Two small lamps, one for charging and one for status, sit inside a speaker, and their light has to reach the front face. They lie side by side, 3.2 mm apart, facing forward just behind a 2 mm plate with a rounded slot 7.7 x 4.5 centred on them; a 2 mm frame lies on that plate, with a rounded slot 5.8 x 2.6 on the same centre. The piece must not fall out forwards and should leave little way for air from the sound chamber. Each speaker takes one, so 100,000 a year.

Clear polycarbonate, injection moulded, carries the light straight through both plates. The piece is a stepped plug with rounded ends. Its rear body, 7.2 x 4 mm, fills the plate's slot with 0.25 mm of play and faces both lamps. Its nose, 5.6 x 2.4 mm, fills the frame's slot with 0.1 mm and ends level with the frame's face.

The step between them is a shoulder 0.8 mm wide that seats on the back of the frame. It stops the guide from coming out forwards, gives the glue a face out of sight, and blocks the air's straight path. Both halves taper by 1° away from the shoulder, so the mould parts there and leaves no line on the visible end.

The model, in CadQuery:

```python
"""Light guide. Stands straight in front of both lamps, and plugs the way for air; z = 0 is its shoulder on the bezel's back"""

import cadquery as cq

PLATE = 2
LAMP_PITCH = 3.2
LAMP_D = 2.4
LAMP_BODY_D = 4

plug = (
    cq.Workplane("XY")
    .slot2D(LAMP_PITCH + LAMP_BODY_D, LAMP_BODY_D)
    .extrude(PLATE, taper=1)
    .rotate((0, 0, 0), (1, 0, 0), 180)
)
guide = (
    cq.Workplane("XY")
    .slot2D(LAMP_PITCH + LAMP_D, LAMP_D)
    .extrude(PLATE, taper=1)
    .union(plug)
)

result = guide
```
